In a welding robot's wrist a hardened rod of 9.525 mm, turning inside a hollow shaft, drives the tool flange, and this gear turns the rod with up to 7 N m. Measured from the flanged bush at the hollow shaft's end toward the motors, its 20-tooth mating pinion of module 1 covers −0.4 to 8.6 mm, 28 mm off the rod's axis; the rod has a flat 0.5 mm deep at 12.5 mm and ends at 16.8 mm, and a plate closes the space at 17.8 mm. Another pinion's hub comes within 19.5 mm of the rod's axis beside the gear. It runs in grease; the yearly need is 300.

The centres ask for 56 − 20 = 36 teeth, with a tip radius of 18.95 mm. That just clears the other pinion's hub. The teeth are 8 mm wide and start 0.1 mm from the bush, whose flange then keeps the rod from sliding forward.

A key would weaken so thin a rod. The gear slides on with 0.02 mm of play and is bonded with retaining compound. An M4 set screw on the rod's flat clocks it and holds it while the bond cures. Over a length of 16.7 mm, 7 N m shears the bond at about 3 MPa.

To get that length and room for the screw, a hub of 18 mm diameter runs 8.7 mm toward the motors and ends flush with the rod.

The gear is 16MnCr5, turned, tapped, hobbed and case-hardened, with the M4 thread masked against the carbon so that it doesn't turn brittle. Its bore is ground afterwards.

The part in build123d (millimetres):

```python
"""J6 wheel: it drives the tool flange, the robot's sixth axis.

Drawn about the wrist's centre: the rod's axis runs along x at y = -111, z = 0. The bush's face, from which the brief measures, lies at x = -162.2, and the motors lie toward -x.
"""

import math
from typing import NamedTuple
from build123d import *

X = Vector(1, 0, 0)
Y = Vector(0, 1, 0)
PITCH = {3: 0.5, 4: 0.7, 5: 0.8, 6: 1, 8: 1.25, 10: 1.5, 12: 1.75, 14: 2}


def polar(radius, angle, centre=(0, 0)):
    return centre[0] + radius * math.cos(math.radians(angle)), centre[1] + radius * math.sin(math.radians(angle))


def band(circles, inset=0):
    """The face inside a band laid anticlockwise round circles (x, y, r); a negative r bends it inward, 0 is a corner."""
    circles = [(Vector(x, y), r - inset) for x, y, r in circles]
    normals = []
    for (a, ra), (b, rb) in zip(circles, circles[1:] + circles[:1]):
        normals.append(math.atan2((b - a).Y, (b - a).X) - math.acos((ra - rb) / (b - a).length))
    edges = []
    for k, (centre, r) in enumerate(circles):
        def spot(angle, centre=centre, r=r):
            return centre + Vector(math.cos(angle), math.sin(angle)) * r
        turn = (normals[k] - normals[k - 1]) % math.tau if r > 0 else -((normals[k - 1] - normals[k]) % math.tau)
        if r:
            edges.append(Edge.make_three_point_arc(spot(normals[k - 1]), spot(normals[k - 1] + turn / 2), spot(normals[k])))
        edges.append(Edge.make_line(spot(normals[k]), spot(normals[k], *circles[(k + 1) % len(circles)])))
    return Face(Wire(edges))


def rounded(corners, inset=0):
    """A polygon of corners (x, y) or (x, y, radius), listed anticlockwise."""
    circles = []
    for before, (x, y, *radius), after in zip(corners[-1:] + corners[:-1], corners, corners[1:] + corners[:1]):
        here, r = Vector(x, y), radius[0] if radius else 0
        a, b = (Vector(*before[:2]) - here).normalized(), (Vector(*after[:2]) - here).normalized()
        centre = here + (a + b).normalized() * (r / math.sin(math.acos(a.dot(b)) / 2)) if r else here
        circles.append((centre.X, centre.Y, r if b.cross(a).Z > 0 else -r))
    return band(circles, inset)


def disc(d, centre=(0, 0)):
    return Face(Wire.make_circle(d / 2, Plane((*centre, 0))))


def involute(module, teeth, backlash):
    """One flank from root to tip, as (radius, angle from the tooth's middle); 20 degree pressure angle."""
    pitch, pressure = module * teeth / 2, math.radians(20)
    base, root, tip = pitch * math.cos(pressure), pitch - 1.25 * module, pitch + module
    half = (math.pi * module / 2 - backlash) / (2 * pitch) + math.tan(pressure) - pressure
    low = max(base, root)
    flank = [(r, half - math.tan(a := math.acos(base / r)) + a) for r in (low + (tip - low) * t for t in (0, 0.25, 0.6, 1))]
    return flank if low == root else [(root, flank[0][1]), *flank]


def spur_outline(module, teeth, backlash):
    flank = involute(module, teeth, backlash)
    tooth = [(r, -a) for r, a in flank] + flank[::-1]
    return Face(Wire.make_polygon([polar(r, math.degrees(a) + 360 * k / teeth) for k in range(teeth) for r, a in tooth]))


def broken(profile, size=0.5):
    """A turned profile (radius, place along the axis), with a lead-in chamfer on each square outside corner."""
    points, out = [Vector(*p) for p in profile], []
    sense = sum(a.cross(b).Z for a, b in zip(points, points[1:] + points[:1]))
    for before, here, after in zip(points[-1:] + points[:-1], points, points[1:] + points[:1]):
        a, b = before - here, after - here
        square = here.X > 0 and abs(a.dot(b)) < 1e-6 and b.cross(a).Z * sense > 0
        cut = min(size, a.length * 0.3, b.length * 0.3)
        out += [here + a.normalized() * cut, here + b.normalized() * cut] if square else [here]
    return [(round(p.X, 4), round(p.Y, 4)) for p in out]


def turned(profile, plane=Plane.XY):
    """A profile (radius, height[, corner radius]) revolved about the plane's normal."""
    with BuildPart() as part:
        revolve(Plane(plane.origin, plane.x_dir, -plane.y_dir) * rounded(list(profile)), Axis(plane.origin, plane.z_dir))
    return part.part


def slab(sketch, plane, height, edge=0, draft=0):
    """A sketch extruded from a plane, narrowing by its draft, with a radius on the far edge."""
    face, way = plane * sketch, plane.z_dir * math.copysign(1, height)
    with BuildPart() as part:
        extrude(face if face.normal_at().dot(way) > 0 else -face, abs(height), taper=draft)
        if edge:
            fillet(part.faces().sort_by(Axis(plane.origin, way))[-1].edges(), edge)
    return part.part


def way_of(spot, way):
    return (spot * Pos(way)).position - spot.position


class Holes(NamedTuple):
    """Like holes. points: their mouths; way: out of the metal; steps: (diameter, depth); over: cleared above the mouth."""
    points: list
    way: Vector
    steps: list
    pitch: float = 0  # the last step but one is tapped
    fit: bool = False  # H7: reamed or bored
    lead: float = 0  # chamfer at the mouth
    over: float = 0
    point: float = 0  # height of the drill's cone, where it is drawn

    def seen_from(self, frame, own):
        """The same holes for a piece that is drawn about another origin."""
        move = frame.inverse() * own
        return self._replace(points=[(move * Pos(p)).position for p in self.points], way=way_of(move, self.way))

    def reversed(self):
        return self._replace(points=[p - self.way * self.steps[-1][1] for p in self.points], way=-self.way)

    def solids(self):
        r, top = self.steps[0][0] / 2, 0
        profile = [(0, self.over), (r + self.lead, self.over)]
        if self.lead:
            profile += [(r + self.lead, 0)] * bool(self.over) + [(r, -self.lead)]
        for k, (d, depth) in enumerate(self.steps):
            if depth > top:
                profile += [(d / 2, -top)] * bool(k) + [(d / 2, -depth)]
                top = depth
        cutter = turned((profile + [(0, -top - self.point)])[::-1])
        return [Plane(p, z_dir=self.way).location * cutter for p in self.points]

    def threads(self):
        d, depth = self.steps[-2]
        return [{"male": False, "d": d, "pitch": self.pitch, "from": list(p), "to": list(p - self.way * depth)} for p in self.points]


def tapped(points, way, size, depth, through=False, pitch=None, spot=None):
    pitch = pitch or PITCH[size]
    steps = [(size, depth), (round(size - pitch + 0.001, 1), depth if through else depth + 2 * pitch)]
    return Holes(points, way, [spot] + steps if spot else steps, pitch, over=4 if spot else 0)


def drill(*groups):
    """Takes holes out of the part that is being built."""
    for holes in groups:
        add(holes.solids(), mode=Mode.SUBTRACT)


def cut_teeth(module, teeth, backlash, start, end, plane=Plane.XY):
    """Takes the tooth gaps out of the part that is being built."""
    add(slab(disc(module * (teeth + 4)) - spur_outline(module, teeth, backlash), plane.offset(start), end - start), mode=Mode.SUBTRACT)


HOUSING_FRONT = -180
SHAFT_Y = -111
SHAFT_AXIS = Plane((0, SHAFT_Y, 0), Y, X)
SPUR_MODULE = 1
SPUR_WHEEL = 36
SPUR_BACKLASH = 0.01
ROD = 9.525
J6_WHEEL_X = (-170.3, -162.3)
WHEEL_TIP = SPUR_MODULE * (SPUR_WHEEL + 2) / 2 - 0.05
ROD_X = (HOUSING_FRONT + 1, -9)
WHEEL_SET_X = HOUSING_FRONT + 5.3
ROD_HUB = 9
J6_WHEEL_PROFILE = broken([(ROD / 2 + 0.01, ROD_X[0]), (ROD_HUB, ROD_X[0]), (ROD_HUB, J6_WHEEL_X[0]), (WHEEL_TIP, J6_WHEEL_X[0]), (WHEEL_TIP, J6_WHEEL_X[1]), (ROD / 2 + 0.01, J6_WHEEL_X[1])], 0.3)
J6_WHEEL_HOLE = tapped([Vector(WHEEL_SET_X, SHAFT_Y - ROD_HUB, 0)], -Y, 4, 5, True)

with BuildPart() as part:
    add(turned(J6_WHEEL_PROFILE, SHAFT_AXIS))
    cut_teeth(SPUR_MODULE, SPUR_WHEEL, SPUR_BACKLASH, *J6_WHEEL_X, SHAFT_AXIS)
    drill(J6_WHEEL_HOLE)

result = part.part
```
